Behind this door lies a machine's mains wiring, so it may open only with a tool. Heights are from the cabinet floor's top face, depths from the cabinet's front.

- Opening: 835 mm wide, top at 514. The front is upright down to 168, turns in there with a 50 mm inside radius, and meets the floor 99 mm deep. The door follows it, with 2 mm gaps at the sides and top.
- Hangs on two fixed hooks, 4 mm plates 5 mm inside the door's side edges, by 8 mm pins at height 478, 22 deep. The pins slide out of the hooks forward and up at 45 degrees. A fixed ledge, 40 deep, lies just over the door.
- The floor has holes for two M6 locking screws from below, 300 mm either side of the middle, 166 deep.
- Two snap-in pulls, holes 96 x 36, 194 mm either side of the middle, at height 413.
- The cabinet's earth wire, with an M4 ring terminal, comes to the door's inside 53 mm from its left edge, at height 278.
- Painted. 120 a year.

One sheet of 1.5 mm DC01, laser-cut and folded, makes the whole door, 831 mm wide. The knee is rolled to the cabinet's 50 mm radius. At the bottom the sheet turns in and lies on the floor as far as 180 mm deep, which gives the two locking screws clinch nuts to bite in. They're reached only from under the floor, with a key.

The sides are folded back 34 mm. These flanges stiffen the upright part and carry the pins in 8.1 mm holes, where the pins are plug-welded and ground flush. They stop 40 mm above the knee, with a relief cut, because a flange can't follow the rolled bend.

To come off, the door moves forward and up, and full flanges would strike the ledge above. Their tops are therefore cut 16 mm lower, behind a 45 degree slope. The door weighs about 6 kg, so one person can lift it by the two pulls.

Painted pins in painted hooks don't earth the door reliably, and a loose live wire could touch it. An M4 x 12 stud is therefore welded to its inside for the earth wire, and kept free of paint. Like the pins, it's a separate part and not in the program.

The part in FreeCAD (millimetres):

```python
"""Door. x runs from the cabinet's left side, y from its front and z from the ground; the cabinet floor's top face is at z = 172."""

import math

import FreeCAD as App
import Part
from FreeCAD import Vector

UP = Vector(0, 0, 1)
RIGHT = Vector(1, 0, 0)
BACK = Vector(0, 1, 0)
CLINCH = {4: (5.4, 7.9, 2), 5: (6.4, 8.7, 2), 6: (8.7, 11, 4)}  # hole, body, height
SKIN, BEND_R, PLATE = 1.5, 2, 2
FLOOR_Z, KNEE_Z, KNEE_IN, KNEE_R = 170, 340, 100, 50
FLOOR_TOP = FLOOR_Z + PLATE
DOOR_X = (207, 1038)
DOOR_TOP = 684
DOOR_MID = sum(DOOR_X) / 2
PULL_HOLE = (96, 36)
DOOR_PULLS = [(DOOR_MID + s * 194, 585) for s in (-1, 1)]
DOOR_FLANGE = 34
DOOR_PIN = (22, 650)
DOOR_PIN_D = 8
DOOR_SILL, DOOR_SCREWS = 180, [(DOOR_MID + s * 300, 166) for s in (-1, 1)]  # two screws through the floor lock it


def span(middle, size):
    return middle - size / 2, middle + size / 2


def block(xs, ys, zs):
    size = [b - a for a, b in (xs, ys, zs)]
    return Part.makeBox(*size, Vector(xs[0], ys[0], zs[0]))


def drill(d, points, way, depth):
    return [Part.makeCylinder(d / 2, depth, Vector(*p), way) for p in points]


def prism(sketch, axis, ends):
    """A sketch in (y, z), (x, z) or (x, y), extruded along x, y or z between the two ends."""
    rotation, way = {
        "x": (App.Rotation(Vector(1, 1, 1), 120), RIGHT),
        "y": (App.Rotation(Vector(1, 0, 0), 90), BACK),
        "z": (App.Rotation(), UP),
    }[axis]
    face = sketch.transformed(App.Placement(way * min(ends), rotation).toMatrix())
    return face.extrude(way * abs(ends[1] - ends[0]))


def outline(*points):
    """A polygon; a third number rounds that corner."""
    corners = []
    for before, p, after in zip(points[-1:] + points[:-1], points, points[1:] + points[:1]):
        corner = Vector(p[0], p[1], 0)
        if len(p) > 2:
            r = p[2]
            a = (Vector(before[0], before[1], 0) - corner).normalize()
            b = (Vector(after[0], after[1], 0) - corner).normalize()
            half = a.getAngle(b) / 2
            reach = r / math.tan(half)
            middle = corner + (a + b).normalize() * (r / math.sin(half) - r)
            corners.append((corner + a * reach, middle, corner + b * reach))
        else:
            corners.append((corner,))
    edges = []
    for this, following in zip(corners, corners[1:] + corners[:1]):
        if len(this) > 1:
            edges.append(Part.Arc(*this).toShape())
        edges.append(Part.LineSegment(this[-1], following[0]).toShape())
    return Part.Face(Part.Wire(edges))


def window(size, middle, radius):
    (x0, x1), (y0, y1) = span(middle[0], size[0]), span(middle[1], size[1])
    return outline((x0, y0, radius), (x1, y0, radius), (x1, y1, radius), (x0, y1, radius))


def folded(points, t=SKIN, radius=BEND_R):
    """Section of a folded sheet that lies to the left of the points; a third number is that bend's inside radius."""
    line = [Vector(p[0], p[1], 0) for p in points]
    ways = [(b - a).normalize() for a, b in zip(line, line[1:])]
    lefts = [Vector(-w.y, w.x, 0) for w in ways]
    mitres = [lefts[0], *((a + b) * (1 / (1 + a.dot(b))) for a, b in zip(lefts, lefts[1:])), lefts[-1]]
    near, far = [(p.x, p.y) for p in line], [((p + m * t).x, (p + m * t).y) for p, m in zip(line, mitres)]
    for k in range(1, len(line) - 1):
        r = points[k][2] if len(points[k]) > 2 else radius
        outer = ways[k - 1].cross(ways[k]).z > 0
        near[k], far[k] = (*near[k], r + t * outer), (*far[k], r + t * (not outer))
    return outline(*near, *far[::-1])


sill = KNEE_IN * (KNEE_Z - FLOOR_TOP) / (KNEE_Z - FLOOR_Z)
turn, low, lift = BEND_R + SKIN, KNEE_Z + 40, 16  # lift: room to take it off its hooks

sheet = prism(folded([(0, DOOR_TOP), (0, KNEE_Z, KNEE_R), (sill, FLOOR_TOP), (DOOR_SILL, FLOOR_TOP)]), "x", DOOR_X)
for x in DOOR_X:
    sheet = sheet.cut(block(span(x, 2 * turn + 3), (0, SKIN), (low - 2, DOOR_TOP)))
flanges = prism(folded([(DOOR_X[0], DOOR_FLANGE), (DOOR_X[0], 0), (DOOR_X[1], 0), (DOOR_X[1], DOOR_FLANGE)]), "z", (low, DOOR_TOP))
sheet = sheet.fuse(flanges).removeSplitter()

sheet = sheet.cut(prism(outline((turn, DOOR_TOP), (turn + lift, DOOR_TOP - lift), (DOOR_FLANGE, DOOR_TOP - lift), (DOOR_FLANGE, DOOR_TOP)), "x", DOOR_X))
for pull in DOOR_PULLS:
    sheet = sheet.cut(prism(window(PULL_HOLE, pull, 1), "y", (0, SKIN)))
holes = drill(CLINCH[6][0], [(x, y, FLOOR_TOP) for x, y in DOOR_SCREWS], UP, SKIN)
holes += drill(DOOR_PIN_D + 0.1, [(DOOR_X[0], *DOOR_PIN)], RIGHT, DOOR_X[1] - DOOR_X[0])  # the pins are plug-welded in these, and ground flush
for hole in holes:
    sheet = sheet.cut(hole)

result = sheet.removeSplitter()
Part.show(result)
```
